One plain bearing is to serve three places on a hand-worked crane: the worm shafts and drums of two winches, and the drive shaft of the trolley. That makes ten a crane, 2,000 a year.

- Shafts and axles: 19.9 mm.
- Seats: reamed 25.00 mm, in parts from 10 to 39 mm thick. The trolley's seat is 35 mm long and takes one bearing from each end.
- Beside each seat is another face, 3.3 to 4 mm away, which must not rub on the seat's face.

The largest radial load is 2.4 kN, on a drum. The worm also pushes along its shaft with 1.8 kN. Everything turns slowly, by hand, in rain and dust, and is greased only now and then.

Slow turning, little grease and a push along the shaft suit a flanged bush of phosphor bronze. It is turned and reamed in one chucking, so bore and flange run true.

The body is 25.05 mm across, a 0.05 mm press in the reamed seat, and 12 mm long. Two of them fit end to end in the 35 mm seat. In the 10 mm seat the last 2 mm stand through.

The flange is 3 mm thick, inside the tightest gap of 3.3 mm, and 32 mm across. Inside its chamfers it takes the worm's push on about 380 mm², or 4.7 MPa. The 20 mm bore runs through body and flange, 15 mm in all, so the worst radial load gives 2,400/(20 × 15) = 8 MPa. Chamfers at the ends help it into the seat and the shaft into the bore.

The model, in CadQuery:

```python
"""Bush."""

import cadquery as cq

CHAMFER = 0.8
PLATE = 12
SHAFT_D, BUSH_SEAT = 20, 25
BUSH = [(32, 3), (BUSH_SEAT + 0.05, PLATE)]


def length(steps):
    return sum(h for _, h in steps)


def contour(steps, chamfer=CHAMFER):
    """(radius, z) along a stepped shaft with both ends chamfered; a negative chamfer opens a bore."""
    points = [(d / 2, length(steps[:k + end])) for k, (d, _) in enumerate(steps) for end in (0, 1)]
    (r0, _), (r1, top) = points[0], points[-1]
    return [(r0 - chamfer, 0), (r0, abs(chamfer)), *points[1:-1], (r1, top - abs(chamfer)), (r1 - chamfer, top)]


bore = [(SHAFT_D, length(BUSH))]

result = (
    cq.Workplane("XZ")
    .polyline(contour(BUSH) + contour(bore, -0.5)[::-1])
    .close()
    .revolve(360, (0, 0, 0), (0, 1, 0))
)
```
